Six electronic units sit on one shelf above the two computers in a robot's round body. Positions are x, y in mm from the body's axis.
- It rests on two flat flanges, x from 66 to 170 on each side and y within 100, with M4 screws at (±150, ±85).
- The units stand on top. Each has two ears 3 mm thick for M4 x 8 screws: (±96, -80), (±81, 80), (96, 60) and (152, 60), (69, 5) and (151, 5), (-157, 60) and (-95, 60), (-151, 5) and (-69, 5).
- Together they weigh 1.9 kg.
- Six leads, up to 6 mm thick, rise within 26 mm of the axis.
- The body's pillars begin 212 mm from the axis, and other cables pass between them and the shelf.
- A technician must be able to change a unit from above.
- 20 a year.

Everything here is a hole in a flat sheet, so it is one laser-cut plate of 6061-T6, 340 x 230 mm, with the threads tapped afterwards.

The units are to be changed from above, so their screws go into threads in the plate and not into nuts beneath. That settles the thickness: an 8 mm screw through a 3 mm ear reaches 5 mm down, and 6 mm of plate takes all of it. For 19 N over a gap of 132 mm between the flanges, 6 mm is more than stiff enough without a bent edge.

A 70 mm hole in the middle lets the leads through with 9 mm to spare around them. Corners of 30 mm radius bring the plate's furthest point to 194 mm from the axis, so 18 mm stay free in front of the pillars for the other cables. The four fixing holes are 4.5 mm.

CAD program (CadQuery, mm):

```python
"""Rack."""

import cadquery as cq

CLEAR = {2.5: 2.9, 3: 3.4, 4: 4.5, 5: 5.5, 6: 6.6, 8: 9}  # ISO 273 medium
EAR = 12
CONTACTOR = (44, 34, 38)
CAGE_TOP = 680
RACK, RACK_T, RACK_SCREWS, RACK_HOLE = (340, 230), 6, (300, 170), 70
ARM_CONTROL, ARM_CONTROL_AT = (180, 62, 52), (0, -80)
HEAD_CONTROL, HEAD_CONTROL_AT = (150, 56, 36), (0, 80)
CONVERTER, CONVERTER_AT, MODEM, MODEM_AT = (70, 70, 30), (110, 5), (70, 70, 24), (-110, 5)
ARM_CONTACTOR_AT, HUB, HUB_AT = (124, 60), (50, 34, 40), (-126, 60)


def ears(size, at):
    return [(at[0] + side * (size[0] + EAR) / 2, at[1]) for side in (-1, 1)]


RACK_UNITS = {
    "Arm controller": (ARM_CONTROL, ARM_CONTROL_AT), "Head controller": (HEAD_CONTROL, HEAD_CONTROL_AT), "Contactor": (CONTACTOR, ARM_CONTACTOR_AT),
    "Converter": (CONVERTER, CONVERTER_AT), "Bus hub": (HUB, HUB_AT), "Radio modem": (MODEM, MODEM_AT)}


def make_rack():
    return (
        cq.Workplane("XY", origin=(0, 0, CAGE_TOP))
        .rect(*RACK)
        .extrude(RACK_T)
        .edges("|Z")
        .fillet(30)
        .faces(">Z")
        .workplane()
        .hole(RACK_HOLE)
        .pushPoints([(i * RACK_SCREWS[0] / 2, j * RACK_SCREWS[1] / 2) for i in (-1, 1) for j in (-1, 1)])
        .hole(CLEAR[4])
        .pushPoints([point for size, xy in RACK_UNITS.values() for point in ears(size, xy)])
        .hole(4)
    )


result = make_rack()
```
